A black stripe runs along each side of a toy robot's head and carries the ear. The head's upper and lower shells close round it. Datum: the middle of the seam between them; x is sideways, y to the rear.

- The slot in the wall is 6.4 mm high, centred on the seam, with a round rear end at y = 12. The face's cheek closes it at y = −24.8.
- The wall lies between x = 32.9 and 34.4. Ribs at x = 31.25 stand behind it, and leave 4.55 mm free above and below the seam.
- The ear has a peg, 2.94 across, which enters 3 mm deep from x = 34.4 at y = −12.7.
- A child may pull the ear with 70 N; the stripe must not come out.
- One design for both sides of the head, 400,000 a year.

Because the shells close over it, the stripe needs no fastening of its own, only a flange that is larger than the slot. I mould it in black ABS, as a visible strip 6.2 mm high that ends 0.1 mm below the wall's surface.

Behind it the flange is 8.8 mm high and 1.2 thick, so it laps the wall by 1.2 mm above and below. It fits between wall and ribs. A 70 N pull on the ear spreads over two edges 35.6 mm long: 70 / (2 × 35.6 × 1.2) is under 1 MPa in shear.

A plain 3 mm hole goes right through for the ear's peg, with 0.06 mm for glue. The piece is the same above and below the seam, so turned over it fits the other side, and one mould serves both.

The part in FreeCAD (millimetres):

```python
"""Stripe."""

import math
import FreeCAD as App
import Part
from FreeCAD import Vector

X = Vector(1, 0, 0)
RIB = 1.2
DRAFT = 1  # walls
HEAD_HALF = 34.4
PEG_D = 3
STRIPE_H, STRIPE_FROM, STRIPE_TO, STRIPE_BACK = 6.4, -24.7, 12, 32.5
STRIPE_LIP = 1.2
EAR_Y = -12.7


def tan(degrees):
    return math.tan(math.radians(degrees))


length, half = STRIPE_TO - STRIPE_FROM - 0.1, STRIPE_H / 2 - 0.1


def outline(x, inset):
    """The stripe's outline at x, square at one end and round at the other, drawn in by inset."""
    start, centre, r = STRIPE_FROM + inset, STRIPE_FROM + length - half, half - inset
    a, b = Vector(x, start, -r), Vector(x, centre, -r)
    c, d = Vector(x, centre, r), Vector(x, start, r)
    return Part.Wire([
        Part.makeLine(a, b),
        Part.Arc(b, Vector(x, centre + r, 0), c).toShape(),
        Part.makeLine(c, d),
        Part.makeLine(d, a),
    ])


depth = HEAD_HALF - 0.1 - STRIPE_BACK
stripe = Part.makeLoft([outline(STRIPE_BACK, 0), outline(STRIPE_BACK + depth, depth * tan(DRAFT))], True, True)

# the flange behind the shells
flange_h = STRIPE_H + 2 * STRIPE_LIP
flange = Part.makeBox(RIB, length - 1, flange_h, Vector(STRIPE_BACK - RIB, STRIPE_FROM, -flange_h / 2))
stripe = stripe.fuse(flange).removeSplitter()

stripe = stripe.cut(Part.makeCylinder(PEG_D / 2, 5, Vector(HEAD_HALF, EAR_Y, 0), -X))

result = stripe
Part.show(result)
```
